We need the top cover of a 108 g toy quadcopter: body and four arm roofs. 100,000 a year.

Datum: middle of the craft, z = 0 at the seam with the lower shell, y forward. The lower shell's rim is 68 mm wide at most and runs from y = -72 to 56. Its arms point to the rotor axes at (±72, ±75.5) and end 85 mm from the middle, 13 mm wide. Lips 1.3 mm high stand inside its rim.

Clearance holes come up from below at (0, 48), (0, -62) and, along each arm, at 41.5 mm (all at z = 0) and 80.3 mm (z = 0.6). Rings 1.3 mm high stand round the holes at z = 0, 3.7 mm wide inside in the body and 3.9 mm in the arms; the bosses must enter them. In each arm a drive's spigot, its top at z = 3.1, starts at 71 mm. A light board, its top at z = -0.1, is centred at 58.5 mm; both must be kept down.

Plugs inside reach z = 9.6. The 130 mm propellers pass above z = 13 at their tips and z = 8 near their hubs. Each rotor lifts 0.37 N. Expect 1 m falls. The top is in full view.

The shell must be light, survive falls and show no fasteners. Injection-moulded polypropylene does this: it bends in a crash and fills a 0.9 mm wall over the whole body. Body and arms are one piece, so no joint shows between them. The front arms' roots are blended with 3 mm fillets, and a fairing fills the corner behind each rear arm. The corner in front of each rear arm is still sharp, and a fall could start a crack there: it needs a radius of at least 0.5 mm before the mould is made.

Ten bosses hang from the roof over the given holes, with 1.35 mm pilots for 1.7 mm tapping screws driven from below. In the arms the bosses are 3.8 mm across; those at 80.3 mm stop at z = 0.6 and clamp the drive. Cross ribs come down to z = 3.1 on the spigot's top, and a short rib ends 0.1 mm above the light board. As drawn, the cross ribs are as thick as the roof, 0.9 mm, and the bosses' walls are 1.2 mm, so both will show as sink marks on top. Before the mould is made, all ribs must be thinned to 0.5 mm, and the roof given a grain that hides the marks of the bosses.

The canopy rises to about 18 mm over the plugs, but the arms stay under 10 mm, below the blades. Bosses and ribs are drafted along z, and four small vents are cut straight through, so the mould needs no slides.

CAD program (build123d, mm):

```python
"""Upper shell."""

import functools
import math
from build123d import *

ROTOR_X, ROTOR_Y = 72, 75.5
ARM_LENGTH = math.hypot(ROTOR_X, ROTOR_Y)
CORNERS = [(1, 1), (1, -1), (-1, -1), (-1, 1)]  # front right, rear right, rear left, front left
ARM_ANGLES = [math.degrees(math.atan2(sy * ROTOR_Y, sx * ROTOR_X)) for sx, sy in CORNERS]
WALL = 0.9
DRAFT, PIN_DRAFT = 1, 0.6
PLAY = 0.1  # between mouldings that nest
PILOT_D = 1.35
BOSS_D = 3.8
LEAD_IN = 0.3
HULL = [(57, 8), (51, 10), (47, 12.3), (39, 18.8), (35, 23), (24, 26.5), (19.5, 30.3), (14.5, 32.6), (6, 34),
        (-7, 32.6), (-19.5, 31.2), (-33, 24), (-37.5, 20.3), (-42.5, 18.8), (-54, 14), (-61, 10), (-72.5, 3.6)]
CANOPY = [(7.2, 2.8, 5.8, 6, 7.5), (9.2, 3.2, 7.7, 7.6, 9.8), (11, 3.5, 9.2, 9, 11.2), (15.6, 4, 10.9, 11.9, 13.8),
          (18, 4.2, 11.5, 13.2, 14.9), (22.5, 4.8, 12.6, 15.4, 17), (27.6, 5, 13, 16, 17.5), (27.2, 5.4, 13.5, 16.4, 17.9),
          (25.5, 6, 14, 16.7, 18.2), (23.5, 6.2, 13.9, 16.5, 18), (21.4, 6, 12.7, 15.6, 17), (19.2, 5, 10.8, 14.2, 15.3),
          (18, 4.8, 9.9, 13.6, 14.6), (16.4, 4.6, 8.9, 12.9, 13.8), (11.2, 4.2, 7, 10.8, 11.5), (7.8, 3.6, 5.9, 9, 9.6),
          (3, 2.5, 2.2, 5.5, 6)]
BELLY = [(7.2, 2.4, 5.5, 5, 6), (9.2, 2.8, 7, 7, 8.5), (11, 3.1, 8.2, 9, 10.6), (17, 3.8, 11.8, 13, 14.8),
         (19.2, 4, 13.8, 14.3, 15.9), (22, 4.2, 16.5, 15.5, 16.5), (23, 4.2, 16.8, 15.5, 16.5), (23.4, 4.2, 17, 15.5, 16.5),
         (23.6, 4.2, 17, 15.5, 16.5), (23.4, 4.2, 17, 15.5, 16.5), (22.8, 4.2, 16.8, 15.5, 16.5), (20.2, 4.1, 15.6, 15.5, 16.5),
         (18.6, 4, 14.3, 15.4, 16.5), (17.2, 3.8, 12.5, 15.2, 16.3), (12.6, 3.4, 8.5, 11.2, 12.6), (8.8, 3, 6, 8, 9),
         (3, 2, 2.2, 4, 4.6)]
BELLY_Z = -14.5
NOSE_Y, NOSE_CORNER, NOSE_BROW = 56.3, (10, 51), (48.8, 10.8)
TAIL_Y, TAIL_STEP, TAIL_BROW = -72, (-68, 4.8), (-61, 9.5)
SPINE = [(34, 1.5), (29, 3.6), (22, 4), (15, 3.4), (9, 1.5)]  # y and half width of the ridge on the canopy
SPINE_H = 0.7
ROOT_BLEND = 3  # where the arms leave the hull
HAUNCH, HAUNCH_X = [(-36.8, 0), (-35.9, 2.7), (-33.8, 4.8), (-30.3, 6.4), (-24, 7.6)], (16, 24.7)  # y and z of the fairing behind each rear arm
HULL_SCREWS = [(48, 9.6), (-62, 7.5)]  # y, and depth of the boss's hole
VENTS = [[(15.6, 31.8), (15.6, 27.4), (19.2, 27.4)], [(15.6, 26.2), (15.6, 21.6), (18.8, 26.2)]]
POD_SEAM = -19
ARM_END = ARM_LENGTH + POD_SEAM - PLAY
ARM = [(18, 9.2, 6.4, 9.6), (40, 8.3, 5.6, 8.4), (68, 7, 4.5, 6.8), (95, 6.2, 3.7, 5.6)]
ARM_DEPTH = 5.5
ARM_FACET = (5, 6.25, 5.4)  # the ridge forks at the arm's outer end: length of the facet, and its height at each end
ROOT_SCREW = 41.5
TIP_SCREW = ARM_LENGTH - 24
LENS_AT = 58.5
SPIGOT_TOP = 3.1
WEB_TOP = 0.6
ARMS = [Rot(0, 0, angle) for angle in ARM_ANGLES]


def eased(rows, count):
    """Rows at even steps of their first number, on curves that pass through the given rows and never overshoot them."""
    rates = [[(v - u) / (b[0] - a[0]) for u, v in zip(a, b)] for a, b in zip(rows, rows[1:])]
    slopes = [rates[0], *([2 * p * q / (p + q) if p * q > 0 else 0 for p, q in zip(a, b)] for a, b in zip(rates, rates[1:])), rates[-1]]
    out = []
    for i in range(count):
        at = rows[0][0] + (rows[-1][0] - rows[0][0]) * i / (count - 1)
        k = max(k for k in range(len(rows) - 1) if (at - rows[k][0]) / (rows[k + 1][0] - rows[k][0]) >= 0)
        h = rows[k + 1][0] - rows[k][0]
        t = (at - rows[k][0]) / h
        out.append([(1 + 2 * t) * (1 - t) ** 2 * a + t * (1 - t) ** 2 * h * p + t * t * (3 - 2 * t) * b + t * t * (t - 1) * h * q
                    for a, b, p, q in zip(rows[k], rows[k + 1], slopes[k], slopes[k + 1])])
    return out


def skin(frames, wall, side):
    """A smooth body along y, above (side 1) or below (-1) the seam. Each frame is the control polygon of a half section,
    from the seam to the middle. With a wall it is the room inside, which runs a little past the seam."""
    sections = []
    for k, frame in enumerate(frames):
        before, after = frames[max(k - 1, 0)], frames[min(k + 1, len(frames) - 1)]
        ring = [frame[0] - Vector(0, 0, 1), *frame, Vector(-frame[-2].X, frame[-2].Y, frame[-2].Z)]
        half = []
        for i, point in enumerate(frame):
            along = (after[i] - before[i]) / (after[i].Y - before[i].Y)
            a, b = (along.cross(edge).normalized() for edge in (point - ring[i], ring[i + 2] - point))
            mitre = (a + b) * (wall / (1 + a.dot(b)))
            half.append(point - mitre + along * mitre.Y)
        half[0] = Vector(half[0].X, frame[0].Y, -0.4 * wall)
        points = [Vector(p.X, p.Y, side * p.Z) for p in half] + [Vector(-p.X, p.Y, side * p.Z) for p in half[-2::-1]]
        curves = [Edge.make_bezier(*points[i:i + 3]) for i in range(0, len(points) - 1, 2)]
        sections.append(Wire([*curves, Edge.make_line(points[-1], points[0])]))
    return Solid.make_loft(sections)


def hull_frames(side):
    frames = []
    for y, w0, w1, h1, w2, h2, h3 in eased([(*a, *b) for a, b in zip(HULL, CANOPY if side > 0 else BELLY)], 48):
        polygon = [(w0, 0), (w0 - 0.15 * (w0 - w1), 0.7 * h1), (w1, h1), (w1 - 0.36 * (w1 - w2), h1 + 0.56 * (h2 - h1)), (w2, h2), (w2 / 2, h3), (0, h3)]
        frames.append([Vector(x, y, z) for x, z in polygon])
    return frames


@functools.cache
def hull(side, wall=0):
    """The fuselage on one side of the seam, with the facets of its nose, tail and belly."""
    brow = Vector(0, *NOSE_BROW) if side > 0 else Vector(0, NOSE_Y - 5, -10)
    facets = [(Vector(0, NOSE_Y), (Vector(sx * NOSE_CORNER[0], NOSE_CORNER[1] - NOSE_Y)).cross(brow - Vector(0, NOSE_Y)) * (-sx * side)) for sx in (1, -1)]
    tail = [(TAIL_Y, 0), TAIL_STEP, TAIL_BROW] if side > 0 else [(TAIL_Y, 0), (TAIL_STEP[0], TAIL_STEP[1] + 2)]
    facets += [(Vector(0, y0, side * z0), Vector(0, z0 - z1, side * (y1 - y0))) for (y0, z0), (y1, z1) in zip(tail, tail[1:])]
    if side < 0:
        facets.append((Vector(0, 0, BELLY_Z), Vector(0, 0, -1)))
    body = skin(hull_frames(side), wall, side)
    for point, normal in facets:
        body = body.split(Plane(point - normal.normalized() * wall, z_dir=normal), Keep.BOTTOM)
    return body


@functools.cache
def arm(side, wall=0, start=None, end=None):
    """One arm along x: a ridged roof above the seam, a flat-bottomed channel below."""
    frames = []
    for at, w, eaves, ridge in eased(ARM, 8):
        roof = [(w, 0), (w - 0.25, eaves - 1.1), (w - 1.7, eaves), (w / 2 - 0.6, (eaves + ridge) / 2 + 0.15), (0, ridge)]
        channel = [(w, 0), (w - 0.4, ARM_DEPTH - 1.2), (w - 2.4, ARM_DEPTH), (w / 2 - 1, ARM_DEPTH), (0, ARM_DEPTH)]
        frames.append([Vector(x, at, z) for x, z in (roof if side > 0 else channel)])
    body = skin(frames, wall, side).rotate(Axis.Z, -90)
    if side > 0:
        length, high, low = ARM_FACET
        body = body.split(Plane((ARM_END, 0, low - wall), z_dir=(high - low, 0, length)), Keep.BOTTOM)
    if start:
        body = body.split(Plane.YZ.offset(start), Keep.TOP)
    return body.split(Plane.YZ.offset(end), Keep.BOTTOM) if end else body


@functools.cache
def airframe(side, wall=0):
    """Fuselage and arms as one body, blended at the arms' roots, save above the seam in front of the rear arms; with a wall, the room inside them, open at the arms' ends."""
    parts = [hull(side, wall), *(place * arm(side, wall, None, ARM_END + 2 * wall) for place in ARMS)]
    body = parts[0].fuse(*parts[1:])
    if wall:
        return body
    roots = [edge for edge in new_edges(*parts, combined=body) if abs(edge.center().Z) > PLAY]
    if side < 0:
        return body.fillet(ROOT_BLEND, roots)
    with BuildSketch(Plane.YZ.offset(HAUNCH_X[0]), mode=Mode.PRIVATE) as profile:
        with BuildLine():
            Spline(*HAUNCH)
            Polyline(HAUNCH[-1], (HAUNCH[-1][0], 0), HAUNCH[0])
        make_face()
    haunch = extrude(profile.sketch, HAUNCH_X[1] - HAUNCH_X[0], dir=(1, 0, 0), mode=Mode.PRIVATE)
    return body.fillet(ROOT_BLEND, [edge for edge in roots if edge.center().Y > 0]).fuse(haunch, haunch.mirror(Plane.YZ))


def post(d, z0, z1, draft=DRAFT):
    """A round boss or core from z0, where it is d across, widening to its root at z1."""
    r = d / 2 + abs(z1 - z0) * math.tan(math.radians(draft))
    base = Plane((0, 0, z0), z_dir=(0, 0, z1 - z0))
    return Solid.make_cone(d / 2, r, abs(z1 - z0), base) if draft else Solid.make_cylinder(r, abs(z1 - z0), base)


def pilot(z0, z1, draft=0):
    """The cored hole of a tapping screw, with its lead-in, from its mouth at z0."""
    mouth = Solid.make_cone(PILOT_D / 2 + LEAD_IN, PILOT_D / 2, LEAD_IN, Plane((0, 0, z0), z_dir=(0, 0, z1 - z0)))
    return post(PILOT_D, z0, z1, -draft).fuse(mouth)


def spine():
    """The low ridge on the front of the canopy."""
    crown = eased([(a[0], b[4]) for a, b in zip(HULL, CANOPY)], 130)
    sections = []
    for y, w in SPINE:
        top = min(crown, key=lambda row: abs(row[0] - y))[1]
        rise = SPINE_H if w > SPINE[0][1] else -0.15
        sections.append(Wire.make_polygon([(w + 1, y, top - 0.65), (0, y, top + rise), (-w - 1, y, top - 0.65)]))
    return Solid.make_loft(sections)


@functools.cache
def make_upper_shell():
    with BuildPart() as fittings:
        for at, foot in ((ROOT_SCREW, 0), (TIP_SCREW, WEB_TOP)):
            with Locations((at, 0)):
                add(post(BOSS_D, foot, 10))
        for at, foot in ((ROOT_SCREW, 3.4), (TIP_SCREW, SPIGOT_TOP), (ARM_END - WALL, SPIGOT_TOP)):
            with BuildSketch(Plane.XZ) as rib:
                with Locations((at, foot)):
                    Trapezoid(WALL, 8, 90 + DRAFT / 2, align=(Align.CENTER, Align.MIN))
            extrude(rib.sketch, 9, both=True)
        with BuildSketch():  # holds the light board down
            with Locations((LENS_AT + 2, 0)):
                Rectangle(4, 0.75)
        extrude(amount=10, taper=-DRAFT / 2)
        add(arm(1, WALL / 2), mode=Mode.INTERSECT)
    with BuildPart() as bosses:  # in nose and tail
        with Locations(*((0, y) for y, _ in HULL_SCREWS)):
            add(post(BOSS_D - 0.2, 0, 15, PIN_DRAFT))
        add(hull(1, WALL / 2), mode=Mode.INTERSECT)
    with BuildPart() as shell:
        add(airframe(1))
        add(spine())
        add(airframe(1, WALL), mode=Mode.SUBTRACT)
        with Locations(*ARMS):
            add(fittings.part)
        with Locations(*ARMS):
            for at, mouth, depth in ((ROOT_SCREW, 0, 6.9), (TIP_SCREW, WEB_TOP, 5.2)):
                with Locations((at, 0)):
                    add(pilot(mouth, depth), mode=Mode.SUBTRACT)
        add(bosses.part)
        for y, depth in HULL_SCREWS:
            with Locations((0, y)):
                add(pilot(0, depth, PIN_DRAFT), mode=Mode.SUBTRACT)
        with BuildSketch() as vents:
            for vent in VENTS:
                Polygon(*vent, align=None)
            fillet(vents.vertices(), 0.4)
            mirror(about=Plane.YZ)
        extrude(amount=20, dir=(0, 0, 1), mode=Mode.SUBTRACT)
    return shell.part


result = make_upper_shell()
```
